A thin steel strip seals the slot of a linear module. It arches through the carriage and has to be laid down again where it leaves, at each end. You design the rocking piece that does this, 2,000 a year.

Origin: the hinge axis, which lies across the travel; x points out of the carriage, z up. Open-topped notches, 3.2 mm wide, hold the hinge between 17 and 22 mm to either side of the middle. Between them the room is 34 mm wide.

The strip is 30 mm wide. It becomes flat about 13 mm out, with its top at z = −5.1; at x = 0 it is still about 4 mm below the axis. The cover's end wall is 15.8 mm out and its roof at z = 6. A coil spring with 3.6 mm inside diameter presses down with 3 N at x = 9, from the roof to z = 1. The strip slides underneath at 800 mm/s, dry, among cardboard dust.

The piece rubs on steel without grease, so it is acetal. At 2,000 a year a small mould pays, and it forms hinge, arm, nose and spring peg in one.

The arm is 2 mm thick and 33.4 mm wide, with 0.3 mm to spare on each side. Round pivots of 3 mm diameter extend to 20.5 mm on both sides and drop into the notches from above.

The nose hangs down at x = 13, where the strip comes flat. Its edge has a 0.8 mm radius, so it slides over the strip without scraping. It is about 27 mm wide at the edge, a little less than the strip, so it presses on steel only. The spring acts at 9 mm and the nose at 13 mm, which leaves 3 × 9/13 = 2.1 N on the strip.

A tapered peg, 3.3 mm at its foot, centres the spring. The mould parts through the pivots' axis, and the nose's ends have draft.

CAD program (FreeCAD, mm):

```python
"""Deflector. About its pivot; the nose at +x lays the strip down."""

import FreeCAD as App
import Part
from FreeCAD import Vector

HEIGHT = 52
STRIP_W = 30
STRIP_T = 0.1
RECESS = 0.2
STRIP_Z = HEIGHT - RECESS
PIVOT_Z = 57
PIVOT_D = 3
PIVOT_Y = 20.5
NOSE_X, NOSE_R, DEFLECTOR_W, DEFLECTOR_T = 13, 0.8, 33.4, 2
SPRING_X = 9
PEG_D = 3.3
PEG_H = 1.5

half, nose = DEFLECTOR_T / 2, STRIP_Z + STRIP_T + NOSE_R - PIVOT_Z
plate = Part.makeBox(NOSE_X + half, DEFLECTOR_W, DEFLECTOR_T, Vector(0, -DEFLECTOR_W / 2, -half))
pivot = Part.makeCylinder(PIVOT_D / 2, 2 * PIVOT_Y, Vector(0, -PIVOT_Y, 0), Vector(0, 1, 0))

rib_y = STRIP_W / 2 - 1
a = Vector(NOSE_X - half, -rib_y, -half)
b = Vector(NOSE_X - NOSE_R, -rib_y, nose)
c = Vector(NOSE_X + NOSE_R, -rib_y, nose)
d = Vector(NOSE_X + half, -rib_y, -half)
rib = Part.Wire([
    Part.LineSegment(a, b).toShape(),
    Part.Arc(b, Vector(NOSE_X, -rib_y, nose - NOSE_R), c).toShape(),
    Part.LineSegment(c, d).toShape(),
    Part.LineSegment(d, a).toShape(),
])
rib = Part.Face(rib).extrude(Vector(0, 2 * rib_y, 0))
deflector = plate.multiFuse([pivot, rib]).removeSplitter()

for side in (-1, 1):  # draft on the nose's ends
    points = [Vector(0, side * y, z) for y, z in (
        (STRIP_W / 2 - 1, -half),
        (STRIP_W / 2 - 1.5, nose - NOSE_R),
        (STRIP_W / 2, nose - NOSE_R),
        (STRIP_W / 2, -half),
    )]
    wedge = Part.Face(Part.makePolygon(points + points[:1])).extrude(Vector(NOSE_X + half, 0, 0))
    deflector = deflector.cut(wedge)

peg = Part.makeCone(PEG_D / 2, PEG_D / 2 - 0.2, PEG_H, Vector(SPRING_X, 0, half))
result = deflector.fuse(peg).removeSplitter()
Part.show(result)
```
